A cover is needed for the knee drive and upper shank of an exoskeleton's left leg. From the knee axis: x down, y rearward, z outward, in mm.
- It stands on the link's rim at z 3; M3 screws come from below at (−42, ±61), (200, 46) and (240, −37).
- Inside: the drive, 120 across up to z 26.5 with its screw heads, 92 up to z 39 and 84 up to z 67, and a round board of 112 with screw heads up to z 85.3.
- A length lever at x 205 stands on a 16 mm seat and needs finger room.
- Two 6 mm cables with plugs already fitted leave at (186, 54), z 14, rearward, and (268, 31), z 13, downward. Each sits in a rubber bush, grooved for a 10 mm hole in a 4 mm wall; behind the bush's 13 mm lip lies a cable clamp, 14 across and 6 long.
- At full bend the thigh's cover, 30 high, swings in behind the knee.
- A 2 mm brake cord from the drive ends in a 6 mm ferrule, which must park when pulled.
- An 86 × 2 mm cap closes the outside.
- 30 a year, no moulds.

Hollow, handed, and full of ports that face different ways: this suits a nylon powder print, at 2.5 mm of wall, then painted.

A drum of 80 radius covers the gear and steps in to about 60 round the board, up to z 88, where the cap sits in a recess. Below it the body tapers down the shank. Behind the knee the wall is cut back to y 35 up to z 33, so the thigh's cover passes with 3 mm to spare.

The lever lies in a drafted hollow, some 80 long, with an 18 mm hole for its seat. Each cable port is a 10 mm hole where the wall is thickened to 4 mm for the bush, with room 15 across behind it for lip and clamp. A 5.5 mm slit runs to the rim, so the cable is pressed in with its plugs on.

The cord turns through a 6 mm eye with chamfered mouths inside the drum and ends in a keyhole in the hollow. The ferrule passes the 7 mm hole; the 2.6 mm slot then holds it. Four inner bosses take M3 inserts.

The model, in build123d:

```python
"""Left shank shell."""

import functools
import math
from bisect import bisect
from itertools import accumulate
from build123d import *

LEAD_IN = 0.5
INSERT_D, INSERT_L, BOSS_D = 4, 6, 9
LEDGE_TOP = 3
SPINE_TOP = 13
SHANK_LEVER = 205
SEAT_D = 16
WALL, DRUM_R, DRUM_TOP = 2.5, 80, 88
KNEE_CAP = 86
CAP_T = 2
KNEE_DRUM = [(DRUM_R, 44, 50), (68.5, 75, 6), (62, 78.5, 3), (60.5, DRUM_TOP, 4)]
RECESS_FLOOR = 20
SHANK_ROWS = [(18, -75, 75, 64), (60, -68, 68, 59), (100, -61, 61, 51), (150, -56, 56, 46), (200, -51, 52, 42), (238, -45, 48, 38), (266, -31, 44, 35)]  # x, front, rear, height
SHANK_RECESS = (160, 243, 40, 34)
KNEE_RELIEF, RELIEF_H = [(60, 18), (104, 35), (160, 35)], 33  # room for the thigh shell and its cable at full bend
SHANK_SCREWS = [(-42, -61), (-42, 61), (200, 46), (240, -37)]
PORT_D = 10
PORT_BOSS = 19
PORT_WALL = 4
PORT_ROOM = 15
PORT_SLIT = 5.5  # from each port to its shell's rim: a cable with its plugs on is pressed through it
KEYHOLE = (7, 2.6, 9)
CORD_EYE, CORD_EYE_D = (70, -102, 31), 6  # radius, angle and height of the eye that turns the knee's cord down the shank
SHANK_IN = ((186, 54, 14), (0, 1, 0))
SHANK_OUT = ((268, 31, 13), (1, 0, 0))
KNEE_CORD = ((164, -17, 27), (1, 0, 0))
UP = (Align.CENTER, Align.CENTER, Align.MIN)
CENTRE = [(0, 0)]


def sin(degrees):
    return math.sin(math.radians(degrees))


def cos(degrees):
    return math.cos(math.radians(degrees))


def polar(r, angle, centre=(0, 0)):
    return centre[0] + r * cos(angle), centre[1] + r * sin(angle)


def outline(corners):
    """A polygon; a third number rounds that corner."""
    with BuildSketch() as sketch:
        Polygon(*[c[:2] for c in corners], align=None)
        for corner in corners:
            if len(corner) > 2:
                fillet(sketch.vertices().sort_by_distance((*corner[:2], 0))[0], corner[2])
    return sketch.sketch


def oblong(x0, x1, y0, y1, r=0.0):
    return outline([(x, y, r) if r else (x, y) for x, y in ((x0, y0), (x1, y0), (x1, y1), (x0, y1))])


def slot(x0, x1, width, y=0.0):
    """Round-ended, x0 to x1 overall."""
    with BuildSketch() as sketch:
        with Locations(((x0 + x1) / 2, y)):
            SlotOverall(x1 - x0, width)
    return sketch.sketch


def inset(corners, by):
    """The corners of an anticlockwise polygon, moved inward."""
    moved = []
    for before, corner, after in zip([corners[-1], *corners], corners, [*corners[1:], corners[0]]):
        a, b = ((Vector(*q[:2]) - Vector(*p[:2])).normalized().rotate(Axis.Z, 90) for p, q in ((before, corner), (corner, after)))
        spot = Vector(*corner[:2]) + (a + b) * (by / (1 + a.dot(b)))
        moved.append((spot.X, spot.Y, *(r - by for r in corner[2:])))
    return moved


def slab(sketch, z0, z1, mode=Mode.ADD, on=Plane.XY):
    extrude(on.offset(z0) * sketch, z1 - z0, dir=on.z_dir, mode=mode)


def pocket(sketch, z0, z1, on=Plane.XY):
    slab(sketch, z0, z1, Mode.SUBTRACT, on)


def post(spots, d, z0, z1, mode=Mode.ADD, on=Plane.XY):
    with Locations([on.location * Pos(*spot, min(z0, z1)) for spot in spots]):
        Cylinder(d / 2, abs(z1 - z0), align=UP, mode=mode)


def bore(spots, d, z0, z1, on=Plane.XY):
    post(spots, d, z0, z1, Mode.SUBTRACT, on)


def sink(spots, d, z, way, depth=LEAD_IN, on=Plane.XY):
    """A 90 degree mouth on holes of d in the face at z, which looks along way."""
    with Locations([on.location * Pos(*spot, z) * Rot(90 + 90 * way, 0, 0) for spot in spots]):
        Cone(d / 2 + depth, d / 2, depth, align=UP, mode=Mode.SUBTRACT)


def cross_section(x, y0, y1, z0, z1, n, mid, slope, side):
    """The outline across X at x: y0 to y1 wide at height mid, z0 to z1 high. n: 2 an ellipse, 3 full, 6 nearly square; (above, below) if they differ. Both halves lean in from mid by slope, the draft."""
    y, half, edges = (y0 + y1) / 2, (y1 - y0) / 2, []
    for high, power in zip((z1 - mid, z0 - mid), n if isinstance(n, tuple) else (n, n)):
        if abs(high) < 1e-6:
            edges.append(Edge.make_line((x, y1, mid), (x, y0, mid)))
            continue
        lean = min(slope * abs(high), 0.6 * half)
        turns = [k * math.pi / 400 for k in range(401)]
        rise = [abs(math.sin(t)) ** (2 / power) if 0 < k < 400 else 0 for k, t in enumerate(turns)]
        fine = [Vector(x, y + (half - lean * r) * math.copysign(abs(math.cos(t)) ** (2 / power), math.cos(t)), mid + high * r) for t, r in zip(turns, rise)]
        run = [0, *accumulate((b - a).length for a, b in zip(fine, fine[1:]))]
        spots = [(bisect(run, s := run[-1] * k / 12) - 1, s) for k in range(1, 12)]
        points = [fine[0], *(fine[i] + (fine[i + 1] - fine[i]) * ((s - run[i]) / (run[i + 1] - run[i])) for i, s in spots), fine[-1]]
        ways = [Vector(0, -lean, way * high).normalized() * (run[-1] / 12) for way in (1, -1)]
        edges.append(Edge.make_spline(points, ways, parameters=list(range(13)), scale=False))
    return Wire([edges[side < 0], Edge.make_line((x, y0, mid), (x, y1, mid))] if side else edges)


def rounded(s, depth, how):
    """Rows that close the end s over depth: a "dome", a barrel about "y" or "z" (which narrows at its tip, for draft), or "flat" with an edge of that radius."""
    x, y0, y1, z0, z1, n, mid = s
    y, out = (y0 + y1) / 2, []
    for f in (0.12, 0.2, 0.3, 0.4, 0.5, 0.6, 0.7, 0.8, 0.87, 0.93, 0.97, 0.99, 1):
        fy, fz = {"dome": (f, f), "y": (1, f), "z": (f, 1 - (1 - f) ** 4 * 1.3), "flat": (1, 1)}[how]
        edge = abs(depth) * (1 - f) * (how == "flat")
        out.append((x + depth * (1 - math.sqrt(1 - f * f)), y + (y0 - y) * fy + edge, y + (y1 - y) * fy - edge, mid + (z0 - mid) * fz + edge, mid + (z1 - mid) * fz - edge, n, mid))
    return out


def even(rows):
    """Rows at even steps, on curves that pass through the given ones and never overshoot them: a loft through uneven sections bulges."""
    flat = [(*r[:5], *(r[5] if isinstance(r[5], tuple) else (r[5], r[5])), r[6]) for r in rows]
    steps = [math.hypot(b[0] - a[0], max(abs(v - u) for u, v in zip(a[1:5], b[1:5]))) for a, b in zip(flat, flat[1:])]
    rates = [[(v - u) / h for u, v in zip(a, b)] for a, b, h in zip(flat, flat[1:], steps)]
    slopes = [rates[0], *([2 * p * q / (p + q) if p * q > 0 else 0 for p, q in zip(a, b)] for a, b in zip(rates, rates[1:])), rates[-1]]
    out, count = [], min(max(round(sum(steps) / 15), 20), 40)
    for i in range(count):
        s, k = i * sum(steps) / (count - 1), 0
        while k < len(steps) - 1 and s > steps[k]:
            s, k = s - steps[k], k + 1
        t, h = s / steps[k], steps[k]
        r = [(1 + 2 * t) * (1 - t) ** 2 * a + t * (1 - t) ** 2 * h * p + t * t * (3 - 2 * t) * b + t * t * (t - 1) * h * q for a, b, p, q in zip(flat[k], flat[k + 1], slopes[k], slopes[k + 1])]
        out.append((*r[:5], (r[5], r[6]), r[7]))
    return out


def laid(rows, wall, start, end, past):
    rows = [(*r[:5], r[5] if len(r) > 5 else 2.5, r[6] if len(r) > 6 else (r[3] + r[4]) / 2) for r in rows]
    if wall:
        slope = lambda k, i: (rows[min(k + 1, len(rows) - 1)][i] - rows[max(k - 1, 0)][i]) / (rows[min(k + 1, len(rows) - 1)][0] - rows[max(k - 1, 0)][0])
        rows = [(r[0], *(r[i] + wall * math.hypot(1, slope(k, i)) * (1 if i % 2 else -1) for i in range(1, 5)), *r[5:]) for k, r in enumerate(rows)]
    for way, how in ((1, start), (-1, end)):
        first, rest = (rows[0], rows[1:]) if way > 0 else (rows[-1], rows[-2::-1])
        first = (first[0] + way * (wall if how else -past * bool(wall)), *first[1:])
        rows = ((rounded(first, way * max(how[0] - wall, 1), how[1]) if how else [first]) + rest)[::way]
    return even(rows)


def body(rows, wall=0.0, start=None, end=None, side=0, past=1.0, draft=1.5, at=Plane.XY):
    """A smooth solid along X through rows (x, y0, y1, z0, z1, n, mid); n and mid may be left off; mid = z0 (a flat bottom) is for solid bodies with square or dome ends only.
    start, end: (depth, "dome", "y", "z" or "flat") closes that end inside the first or last x, round or with an edge radius, and the next row lies further in than depth; None cuts it square and leaves it open.
    With wall: the room inside, which runs past an open end. side: 1 or -1 gives only what lies above or below mid; a room then reaches 1 past it, so that a half shell is the one less the other. at: where X, Y and Z lie."""
    rows = [(*r[:6], r[6] - side * bool(wall)) for r in laid(rows, wall, start, end, past)]
    near = [(rows[max(k - 1, 0)], rows[min(k + 1, len(rows) - 1)]) for k in range(len(rows))]
    steep = [min(math.hypot(1, max(abs(b[1] - a[1]), abs(b[2] - a[2])) / (b[0] - a[0])), 4) for a, b in near]
    return Solid.make_loft([at * cross_section(*r, math.tan(math.radians(draft)) * s, side) for r, s in zip(rows, steep)])


LEVER_HOLE = SEAT_D + 2


def port_plane(port):
    return Plane(port[0], z_dir=port[1])


def port_bosses(*ports, depth=9):
    for port in ports:
        post(CENTRE, PORT_BOSS, -depth, 0, on=port_plane(port))


def port_holes(*ports, depth=12, rim=(0, 0, -1), reach=30):
    """Each in a wall as thick as its bush's groove, with its slit, which runs toward rim."""
    for port in ports:
        plane = Plane(port[0], x_dir=rim, z_dir=port[1])
        post(CENTRE, PORT_BOSS - 1, -PORT_WALL, 0, on=plane)
        bore(CENTRE, PORT_ROOM, -depth, -PORT_WALL, plane)
        bore(CENTRE, PORT_D, -depth, 1, plane)
        pocket(oblong(0, reach, -PORT_SLIT / 2, PORT_SLIT / 2), -depth, 1, plane)


EYE_PLANE = Plane((*polar(*CORD_EYE[:2]), CORD_EYE[2]), x_dir=(*polar(1, CORD_EYE[1]), 0), z_dir=(*polar(1, CORD_EYE[1] + 90), 0))


def keyhole(port, way):
    """A brake's cord is pulled until its ferrule is out of the hole; pushed along way into the slot, it stays pulled.
    The slot lies square to the cord's run, so that the parked cord neither slackens nor draws the ferrule back."""
    hole, width, length = KEYHOLE
    plane = Plane(port[0], x_dir=way, z_dir=port[1])
    bore(CENTRE, hole, -2 * WALL, 1, plane)
    pocket(slot(0, length, width), -2 * WALL, 1, plane)


def insert_holes(spots, z, way=1, on=Plane.XY):
    bore(spots, INSERT_D, z, z + way * (INSERT_L + 2), on)


def drum(corners, wall=0.0):
    """The body round a drive, or with wall the room in it."""
    base = [(-10, -10), (DRUM_R, -10), *corners, (-10, DRUM_TOP)]
    with BuildPart() as part:
        revolve(Plane.XZ * outline([(max(r, 0), z, *more) for r, z, *more in inset(base, wall)]), Axis.Z)
    return part.part.rotate(Axis.Z, 180)


def recess(size, wall=0.0):
    """The drafted hollow round a clamp lever, or with wall the lump that it makes inside the shell."""
    x0, x1, w0, w1 = size
    corners = [(x0, -w0, 13), (x1, -w1, 13), (x1, w1, 13), (x0, w0, 13)]
    with BuildPart() as part:
        loft([Pos(0, 0, z) * outline(inset(corners, by - wall)) for z, by in ((RECESS_FLOOR - wall, 5), (RECESS_FLOOR + 40, -3))], ruled=True)
        fillet(part.edges().group_by(Axis.Z)[0], 3 + wall)
    return part.part


def cap_seat(d):
    post(CENTRE, d + 6, DRUM_TOP - CAP_T - 1.5, DRUM_TOP - 1)
    bore(CENTRE, d + 0.4, DRUM_TOP - CAP_T, DRUM_TOP + 1)
    bore(CENTRE, d - 8, DRUM_TOP - 6, DRUM_TOP)


@functools.cache
def make_left_shank_shell():
    rows = [(x, front, rear, -h, h, 5, 0) for x, front, rear, h in SHANK_ROWS]
    ends = dict(end=(7, "flat"), side=1, draft=0.5)
    relief = [*KNEE_RELIEF[:2], (*KNEE_RELIEF[2], 8), (KNEE_RELIEF[2][0], 100), (0, 100)]

    def form(wall):
        with BuildPart() as part:
            add(body(rows, wall, **ends))
            pocket(outline(inset(relief, -wall)), -5, RELIEF_H + wall)
            add(drum(KNEE_DRUM, wall))
            add(recess(SHANK_RECESS, wall), mode=Mode.SUBTRACT)
            if wall:
                bore(SHANK_SCREWS, BOSS_D, 0, LEDGE_TOP + 11)
        return part.part

    with BuildPart() as shell:
        add(form(0))
        port_bosses(SHANK_IN, SHANK_OUT)
        add(form(WALL), mode=Mode.SUBTRACT)
        split(bisect_by=Plane.XY.offset(LEDGE_TOP))
        cap_seat(KNEE_CAP)
        insert_holes(SHANK_SCREWS, LEDGE_TOP)
        port_holes(SHANK_IN, SHANK_OUT)
        keyhole(KNEE_CORD, (0, 0, 1))
        slab(oblong(-CORD_EYE_D, DRUM_R - 1.5 - CORD_EYE[0], -CORD_EYE_D, CORD_EYE_D, 2), -2, 2, on=EYE_PLANE)
        bore(CENTRE, CORD_EYE_D, -2, 2, EYE_PLANE)
        for k in (1, -1):
            sink(CENTRE, CORD_EYE_D, 2 * k, k, 1, EYE_PLANE)
        bore([(SHANK_LEVER, 0)], LEVER_HOLE, SPINE_TOP, RECESS_FLOOR + 1)
    return shell.part


result = make_left_shank_shell()
```
